A servo motor's encoder needs a lid that keeps out dust and water jets (IP65) and carries the signal cable's outlet, 20,000 times a year. With z back from the joint, x right and y up, it fits a 53.96 x 4 mm spigot with a 1.2 mm O-ring, a 2 mm dowel standing out 3.5 mm at (-10.5, -27.5) and four M3 threads at (16, 26) and its quarter turns; it clears a cup 52 mm across up to z = 16 and an encoder 47 mm across up to z = 35. The outlet, 24 x 18 mm, sits on a gasket on top at x = -5, z = 27, with M2 screws, sealed under their heads, at (2.5, 22.8) and (-12.5, 31.2) and fifteen 0.6 mm cores entering through a 9 x 7 mm rubber grommet at (-5, 29.3), while a hex key for M5 screws on a 70 mm circle must pass the corners, and the lid may reach z = 50.

A closed box with one open end leaves a die easily, so the cover is cast in A380 and only its mouth, holes and outlet window are machined. It is 38 mm long with a 2.5 mm floor, which leaves half a millimetre over the encoder.

The outside has 1 degree of draft and the round room inside 1.6 degrees. The room starts at 53.2 mm, so it still clears the cup at z = 16. The mouth is turned to 54 mm for the spigot and its O-ring.

The four screws run the length of the cover in its lobes, outside the sealed room, so their holes need no seals. Notches 3.7 mm deep sink their heads. The corners are recessed for the hex key. A 9 x 7 mm window with rounded corners lets the cores through in their grommet. The wall is only 3.8 mm thick at the M2 hole at (2.5, 22.8), so its 5.6 mm deep drilling breaks into the sealed room; the outlet's gasket and the seals under its screws' heads keep water out there.

The part in build123d (millimetres):

```python
"""Cover."""

from math import radians, tan
from build123d import *

FRAME = 60
RECESS, RECESS_R, LOBE_R = 10, 5, 2  # corner recesses, for the hex key to the M5 mounting screws
FLANGE_L, HOUSING_L, SHIELD_L, COVER_L = 13, 72, 7, 38
Z_SHIELD = FLANGE_L + HOUSING_L
Z_COVER = Z_SHIELD + SHIELD_L
LOBE_X, LOBE_Y = 16, 26  # body and cover screws stand in alternate lobes
LEAD_IN = 0.5
STOCK = 0.4  # left on the castings for machining
DRAFT_OUT = 2
BORE = 54
SPIGOT_L = 4
PITCH = {2: 0.4, 2.5: 0.45, 3: 0.5, 5: 0.8}
CLEARANCE = {2: 2.4, 2.5: 2.9, 3: 3.4}
DOWEL_SLIP = 2.05
DOWEL_ROOM = 0.5
BODY_DOWEL_L = 14
BODY_DOWEL_AT = (-10.5, -27.5)  # through the rear shield into housing and cover
BODY_DOWEL_DEPTH = (BODY_DOWEL_L - SHIELD_L) / 2 + DOWEL_ROOM
COVER_DRAFT, COVER_DRAFT_IN, COVER_EDGE_R = 1, 1.6, 0.8
COVER_FLOOR, COVER_FLOOR_R, COVER_ROOM_D = 2.5, 3, 53.2
RIM_H, RIM_L = 0.8, 2
NOTCH_R, NOTCH_DEPTH = 3.4, 3.7
SIGNAL_AT = (-5, 119)
SIGNAL_SCREWS = [(7.5, 4.2), (-7.5, -4.2)]
SIGNAL_WINDOW_AT, SIGNAL_WINDOW, WINDOW_R = (0, -2.3), (9, 7), 2.2
OUTLET_THREAD, OUTLET_DRILL = 4.8, 5.6
LOW = (Align.CENTER, Align.CENTER, Align.MIN)


def pinwheel(x, y):
    return [(x, y), (-y, x), (-x, -y), (y, -x)]


COVER_SCREWS = pinwheel(LOBE_X, LOBE_Y)
COVER_SEAT = Location((SIGNAL_AT[0], FRAME / 2 - (SIGNAL_AT[1] - Z_COVER) * tan(radians(COVER_DRAFT)), SIGNAL_AT[1] - Z_COVER), (COVER_DRAFT - 90, 0, 0))


def mouth(d, z, way, size=LEAD_IN):
    """The chamfered mouth of a bore that runs from z in the direction of way."""
    return [(d + 2 * size, z), (d, z + way * size)]


SWING = 90  # clears the corners of the square
COVER_BORE = [*mouth(BORE, 0, 1), (BORE, SPIGOT_L + LEAD_IN)]


def half_section(contour):
    """The face inside a closed turned contour."""
    with BuildSketch(Plane.XZ) as section:
        with BuildLine():
            Polyline(*[(d / 2, z) for d, z in contour], close=True)
        make_face()
    return section.sketch


def body_section(z=0):
    """The square with its four recessed corners."""
    with BuildSketch(Plane.XY.offset(z)) as section:
        Rectangle(FRAME, FRAME)
        with GridLocations(FRAME, FRAME, 2, 2):
            RectangleRounded(2 * RECESS, 2 * RECESS, RECESS_R, mode=Mode.SUBTRACT)
        fillet([v for v in section.vertices() if max(abs(v.X), abs(v.Y)) > FRAME / 2 - 0.01], LOBE_R)
    return section.sketch


def core_drill(d):
    return round(d - PITCH[d], 2)


def cover_casting():
    depth = COVER_L - COVER_FLOOR
    with BuildPart() as casting:
        extrude(body_section(-STOCK), COVER_L + STOCK, taper=COVER_DRAFT)
        fillet(casting.edges().group_by(Axis.Z)[-1], COVER_EDGE_R)
        with BuildSketch(Plane.XY.offset(-STOCK)):
            offset(body_section(), RIM_H)
            with Locations((0, RECESS - FRAME / 2)):
                Rectangle(2 * FRAME, FRAME, align=(Align.CENTER, Align.MAX), mode=Mode.SUBTRACT)
        extrude(amount=RIM_L + STOCK, taper=DRAFT_OUT)
        with BuildSketch(Plane.XY.offset(-STOCK)):
            Circle(COVER_ROOM_D / 2)
        extrude(amount=depth + STOCK, taper=COVER_DRAFT_IN, mode=Mode.SUBTRACT)
        fillet(casting.edges().filter_by_position(Axis.Z, depth - 0.01, depth + 0.01), COVER_FLOOR_R)
        # Notches for the heads of its four screws
        with BuildSketch(Plane.XY.offset(COVER_L - NOTCH_DEPTH)):
            with PolarLocations(0, 4):
                with Locations((LOBE_X - NOTCH_R, LOBE_Y - NOTCH_R)):
                    RectangleRounded(15, 15, NOTCH_R, align=Align.MIN)
        extrude(amount=NOTCH_DEPTH + 1, taper=-5, mode=Mode.SUBTRACT)
    return casting.part


with BuildPart() as cover:
    add(cover_casting())
    revolve(half_section([(0, -1), (SWING, -1), (SWING, 0), *COVER_BORE, (0, COVER_BORE[-1][1])]), mode=Mode.SUBTRACT)
    with Locations(*COVER_SCREWS):
        Hole(CLEARANCE[3] / 2)
    with Locations(BODY_DOWEL_AT):
        Cylinder(DOWEL_SLIP / 2, BODY_DOWEL_DEPTH, align=LOW, mode=Mode.SUBTRACT)
    # Under the encoder outlet: the window for the cores, and its two screws
    with BuildSketch(Plane(COVER_SEAT).offset(1)):
        with Locations(SIGNAL_WINDOW_AT):
            RectangleRounded(*SIGNAL_WINDOW, WINDOW_R)
    extrude(amount=-RECESS, mode=Mode.SUBTRACT)
    with Locations(*[COVER_SEAT * Pos(*p) for p in SIGNAL_SCREWS]):
        Hole(2 / 2, OUTLET_THREAD)
        Hole(core_drill(2) / 2, OUTLET_DRILL)

result = cover.part
```
